The open end of a small motor housing needs a cover that also holds the shaft's angle sensor.

Datum: the housing's end face, on the motor's axis; depths go inward.

- Housing: 96 mm outside, 85.05 mm bore, four M3 threads on a 90.5 mm circle.
- The shaft ends in a 6 mm magnet, whose face lies 11 mm deep.
- The sensor board is 28 × 14 × 1.6 mm, with two M3 screws 22 mm apart. Its chip stands 1 mm proud and must sit 1 to 2 mm from the magnet, on the axis.
- The windings reach to 3.8 mm deep, outside a 65 mm circle.
- Two leads come out through snap bushes for 10 mm holes in a 4 mm panel.
- The sensor must not be disturbed magnetically. 500 a year.

The sensor's air gap settles the shape. A 30 mm boss reaches 7 mm inward. With 1.6 mm of board and 1 mm of chip, the sensor ends at 9.6 mm, 1.4 mm from the magnet. The boss stands well inside the ring of windings.

A spigot of 85 mm, 1 mm deep, centres the cap in the housing's bore, and so puts the chip on the axis. It stays 2.8 mm off the windings. The flange is 3 mm thick; together with the spigot it makes the 4 mm panel that the cable bushes need. Their two 10 mm holes lie 36 mm from the axis, side by side, so both leads leave the same way.

Aluminium does not disturb the magnet's field. Boss, spigot and flange are turned from bar. Four 3.4 mm screw holes, the cable holes and two M3 threads for the board follow on the mill.

CAD program (build123d, mm):

```python
"""Motor cap."""

import math
from functools import cache
from build123d import *

CLEAR = {3: 3.4, 4: 4.5, 5: 5.5, 6: 6.6, 8: 9, 10: 11}  # ISO 273 clearance holes
LEAD_IN = 0.5
STATOR_D = 85
MOTOR_D = 96
CAP_T = 3
CAP_PCD = 90.5
CAP_BOSS = (30, 7)
CAP_CABLES = (36, 10)
ENCODER_SCREWS = 11


def polar(diameter, angles):
    return [(diameter / 2 * math.cos(math.radians(a)), diameter / 2 * math.sin(math.radians(a))) for a in angles]


def outline(corners):
    """A face through corners (x, y) or (x, y, radius)."""
    if sum(a[0] * b[1] - a[1] * b[0] for a, b in zip(corners, [*corners[1:], corners[0]])) < 0:
        corners = corners[::-1]
    with BuildSketch() as face:
        Polygon(*[c[:2] for c in corners], align=None)
        for x, y, radius in (c for c in corners if len(c) > 2):
            fillet(face.vertices().sort_by_distance((x, y, 0))[0], radius)
    return face.sketch


def stepped(start, *steps, bore=False, lead=LEAD_IN):
    """A turned contour as (radius, z) from steps (diameter, end), its standing corners chamfered. A third size in a step is its own chamfer."""
    out, points, z = -1 if bore else 1, [], start
    for k, (d, end, *own) in enumerate(steps):
        drops = [out * (d - steps[n][0]) / 2 if 0 <= n < len(steps) else math.inf for n in (k - 1, k + 1)]
        first, last = [min(own[0] if own else lead, drop) if drop > 0.1 else 0 for drop in drops]
        points += [(d / 2 - out * first, z), (d / 2, z + first), (d / 2, end - last), (d / 2 - out * last, end)]
        z = end
    return [p for k, p in enumerate(points) if k == 0 or math.dist(p, points[k - 1]) > 1e-6]


def half_section(outside, inside=None):
    """What a turned piece is revolved from, between its outer and its inner contour."""
    inside = inside or [(0, outside[0][1]), (0, outside[-1][1])]
    return Plane.XZ * outline(outside + inside[::-1])


CAP_SCREWS = polar(CAP_PCD, (45, 135, 225, 315))
CAP_HOLES = polar(2 * CAP_CABLES[0], (60, 120))
MOTOR_CAP = stepped(-CAP_BOSS[1], (CAP_BOSS[0], -1), (STATOR_D, 0, 0.3), (MOTOR_D, CAP_T)), None


@cache
def make_motor_cap():
    with BuildPart() as cap:
        revolve(half_section(*MOTOR_CAP), Axis.Z)
        with Locations(*[(x, y, CAP_T) for x, y in CAP_SCREWS]):
            Hole(CLEAR[3] / 2)
        with Locations(*CAP_HOLES):
            Hole(CAP_CABLES[1] / 2)
        with GridLocations(2 * ENCODER_SCREWS, 0, 2, 1):
            Hole(3 / 2)
    return cap.part


result = make_motor_cap()
```
